An access door in the flank of a low warehouse vehicle needs something behind it to take its two screws. Heights are from the floor, lengths from the vehicle's middle.
- The steel side plate has an opening from 62 to 228 high that ends at 330 along. The door's back lies in the plane of the plate's inner face.
- The door weighs about 1 kg. Its M5 screws sit at 305 along, 98 and 118 high, and reach 5 mm past its back.
- The welded frame has a floor whose top is at 55, and a rail whose underside is at 257.
- Switchgear begins 19 mm behind the plate's inner face.
- The screws are undone at every service.
- Dry indoor use; 480 a year.

The door needs two threads standing in an open hole, so the simplest answer is an upright strip across the opening, welded to the back of the side plate. I saw it from 25 × 5 mm S235 flat bar, which welds to the frame and is coated with it.

At 201 mm long it fills the height between floor and rail but for 1 mm. It laps the plate by 6 mm below the opening and 29 mm above, which gives the welds their place. Pushed up against the rail, its height needs no measuring. The 1 mm stays free above the floor: the gap is 202 mm, and a strip of that full length, sawn slightly long, wouldn't go in.

The two M5 threads go right through, 42 and 62 mm from the lower end. Five millimetres of steel gives six turns of thread, as much as the screws reach, and leaves 14 mm free to the switchgear. The 25 mm width keeps 10 mm of steel on each side of a thread.

The model, in build123d:

```python
"""Door bar. x = 0 is 305 along, y = 0 is the floor's top at 55 high, and z = 0 is the face against the side plate."""

from build123d import *

DECK_Z = 280
WALL = 5
SHEET = 3
FRAME_TOP = DECK_Z - SHEET
BELLY = 50
RAIL = 20
DOOR_SCREW_ZS = (98, 118)
DOOR_BAR_W = 25
DOOR_BAR_PLAY = 1  # left above the floor, for errors of sawing and welding
FLOOR_TOP = BELLY + WALL
HANGING = (Align.CENTER, Align.CENTER, Align.MAX)


def bore(d, depth, places):
    with Locations(*places):
        Cylinder(d / 2, depth, align=HANGING, mode=Mode.SUBTRACT)


DOOR_BAR_L = FRAME_TOP - RAIL - FLOOR_TOP - DOOR_BAR_PLAY

with BuildPart() as bar:
    with Locations(Pos(0, DOOR_BAR_PLAY)):
        Box(DOOR_BAR_W, DOOR_BAR_L, WALL, align=(Align.CENTER, Align.MIN, Align.MAX))
    bore(5, WALL, [Pos(0, z - FLOOR_TOP) for z in DOOR_SCREW_ZS])

result = bar.part
```
